- Insulates one copper charging bar from the metal frame behind it, and from a second bar 40 above or below.
- Datum: centre of the bar, on the frame's face; z outward, y up.
- Bar: 122 x 24 x 2, held by two M5 screws at x = ±42, y = −5. A metal sleeve 8 in diameter round each screw passes the current to a cable lug at the back.
- Frame: M4 threads at x = ±73, y = 0. Between x = ±64 it is open behind the bar, which leaves room for the M5 nuts and the cable lugs.
- The robot's cover is 26 in front of the frame at x = 0 and curves back to 22 at x = ±66. Sprung pins reach in through it and push on the bar with 20 N in all.
- 29 V and 40 A, so a poor joint may get hot: the material must not feed a flame.
- Two per robot, 1,200 a year; the press takes pieces up to 200.

Each bar sits at the bottom of its own trough, moulded in glass-filled nylon of a flame-retardant grade. It stays stiff when warm, and 1,200 a year justify a mould.

The trough is 132 x 34 and 18 deep. That leaves 6 mm to its neighbour at the 40 mm pitch, and 8 mm to the cover in the middle but 4 at the ends. The copper lies 13.5 mm behind the rim, so a stray strip of foil does not easily bridge the two bars. There are about 2 mm round the bar.

Two ears bring the length to 160, within the press, and carry the M4 screws outside the trough. The floor is 2.5 thick and the walls 2.2 to 2.7, with 1° of draft, so the mould opens along z with no slides. The floor's edges are rounded by 1 mm.

The M5 joints must not squeeze nylon, which creeps. The holes are 8.3 mm, so the sleeves pass through the floor and take the clamp from metal to metal.

CAD program (CadQuery, mm):

```python
"""Contact holder."""

import cadquery as cq

CLEAR = {3: 3.4, 4: 4.5, 5: 5.5, 6: 6.6}
PORTAL_W = 164
PORTAL_LEG = 18
HOLDER = (132, 34, 18)
HOLDER_WALL = 2.5
HOLDER_EAR = 14
HOLDER_DRAFT = 1
CONTACT_SCREWS = 84
CONTACT_SCREW_DROP = 5
CONTACT_SLEEVE_D = 8  # copper sleeves carry the clamp and the current through the holder's floor
HOLDER_SCREWS = PORTAL_W - PORTAL_LEG
SIDES = (1, -1)


def bore(d, z0, z1, places=((0, 0),)):
    """Plain holes along z."""
    return cq.Workplane("XY", origin=(0, 0, z0)).pushPoints(places).circle(d / 2).extrude(z1 - z0)


CONTACT_HOLES = [(side * CONTACT_SCREWS / 2, -CONTACT_SCREW_DROP) for side in SIDES]

length, height, depth = HOLDER
body = (
    cq.Workplane("XY")
    .placeSketch(cq.Sketch().rect(length, height).vertices().fillet(4))
    .extrude(depth, taper=HOLDER_DRAFT)
)
ears = (
    cq.Workplane("XY")
    .slot2D(HOLDER_SCREWS + HOLDER_EAR, HOLDER_EAR)
    .extrude(HOLDER_WALL, taper=HOLDER_DRAFT)
)
pocket = (
    cq.Workplane("XY", origin=(0, 0, depth))
    .transformed(rotate=(180, 0, 0))
    .placeSketch(
        cq.Sketch().rect(length - 2 * HOLDER_WALL, height - 2 * HOLDER_WALL).vertices().fillet(1.5)
    )
    .extrude(depth - HOLDER_WALL, taper=HOLDER_DRAFT)
)
holder = body.union(ears).cut(pocket)
holder = holder.faces(cq.selectors.NearestToPointSelector((0, 0, HOLDER_WALL))).edges().fillet(1)
holder = holder.cut(bore(CLEAR[4], 0, HOLDER_WALL, [(side * HOLDER_SCREWS / 2, 0) for side in SIDES]))
holder = holder.cut(bore(CONTACT_SLEEVE_D + 0.3, 0, HOLDER_WALL, CONTACT_HOLES))

result = holder
```
